A drone's propeller has two blades that fold by hand. This hub joins them to the motor, which turns at up to 6,000 rpm.

Interfaces, from the centre of the motor's top face:
- A spigot 10 mm across and 3 mm high, and M3 threads at (±6, ±11.5) mm.
- The blades turn on upright sleeves, 8 mm outside and 10 mm long, at x = ±32 mm. An M5 screw comes down through each.
- A flat strap, 16 mm wide, lies on the sleeves' tops. Two M3 screws at x = ±8 mm hold it to this part.
- A blade's eye reaches 15 mm behind its sleeve's axis, and the blade must swing at least 110° each way.

Each blade pulls outward with 1,850 N, shared equally with the strap, and lifts with 49 N. The motor's torque peaks at 3 N·m. The hub works in rain and spray. Make 1,200 a year.

Half of each blade's pull, 925 N, enters this part at the top of its wing. I make the wings 16 mm wide and 8 thick, in 6061-T6. At the M5 thread the stress from the pull is 925 / 88 + 925 × 4 / 117 = 42 MPa.

Seats, spigot bore and threads must run true together, so the hub is milled from solid. A 10.1 mm bore, 3.5 deep, centres it on the motor.

At the hub's foot a round flange, 34 mm across and 4.5 thick, takes the four motor screws. Their heads then sit beside the 16 mm body with about 0.6 mm to spare, and a driver reaches them from above.

A central block, 24 mm long, rises 10 mm above the wings, level with the sleeves' tops, and takes the strap's screws. Its ends stand 20 mm from the sleeves' axes, so the blades' eyes pass with 5 mm.

The model, in build123d:

```python
"""Yoke."""

from build123d import *

PITCH = {2: 0.4, 3: 0.5, 4: 0.7, 5: 0.8, 6: 1, 8: 1.25}
CLEAR = {2: 2.4, 3: 3.4, 4: 4.5, 5: 5.3}
LEAD_IN = 0.5
BLEND_R = 5.2
SHAFT_D = 10
SPIGOT_H = 3
YOKE_D, YOKE_FLANGE, YOKE_W, WING_TOP, BLOCK_L, BLOCK_TOP = 34, 4.5, 16, 8, 24, 18
YOKE_SCREWS = [(x, y) for x in (6, -6) for y in (11.5, -11.5)]
STRAP_X = 8
STRAP_TAP = 8
BLADE_R = 32
DOWN = (Align.CENTER, Align.CENTER, Align.MAX)
SIGNS = (1, -1)


def aim(at, way):
    """A place whose z points along way."""
    return Plane(origin=at, z_dir=way).location


def box(x, y, z, mode=Mode.ADD):
    """A block between limits; a single number is a width about the centre."""
    x, y, z = [v if isinstance(v, tuple) else (-v / 2, v / 2) for v in (x, y, z)]
    with Locations((sum(x) / 2, sum(y) / 2, sum(z) / 2)):
        Box(abs(x[1] - x[0]), abs(y[1] - y[0]), abs(z[1] - z[0]), mode=mode)


def bore(d, depth, lead_in=0):
    """A hole down from the present places."""
    Cylinder(d / 2, depth, align=DOWN, mode=Mode.SUBTRACT)
    if lead_in:
        Cone(d / 2, d / 2 + lead_in, lead_in, align=DOWN, mode=Mode.SUBTRACT)


def tapped(m, depth):
    """A blind tapped hole, drilled three pitches deeper."""
    bore(m, depth)
    bore(m - PITCH[m], depth + 3 * PITCH[m])


def near(shapes, *points):
    return [shapes.sort_by_distance(p)[0] for p in points]


with BuildPart() as yoke:
    with BuildSketch() as flange:
        Circle(YOKE_D / 2)
        SlotCenterToCenter(2 * BLADE_R, YOKE_W)
        fillet(near(flange.vertices(), *[(s * YOKE_D / 2, t * YOKE_W / 2, 0) for s in SIGNS for t in SIGNS]), BLEND_R)
    extrude(amount=YOKE_FLANGE)
    with BuildSketch():
        SlotCenterToCenter(2 * BLADE_R, YOKE_W)
    extrude(amount=WING_TOP)
    box(BLOCK_L, YOKE_W, (WING_TOP, BLOCK_TOP))
    with Locations(aim((0, 0, 0), (0, 0, -1))):
        bore(SHAFT_D + 0.1, SPIGOT_H + 0.5, LEAD_IN)
    with Locations(*[(x, y, YOKE_FLANGE) for x, y in YOKE_SCREWS]):
        bore(CLEAR[3], YOKE_FLANGE)
    with Locations(*[(s * BLADE_R, 0, WING_TOP) for s in SIGNS]):
        bore(5, WING_TOP)
    with Locations(*[(s * STRAP_X, 0, BLOCK_TOP) for s in SIGNS]):
        tapped(3, STRAP_TAP)

result = yoke.part
```
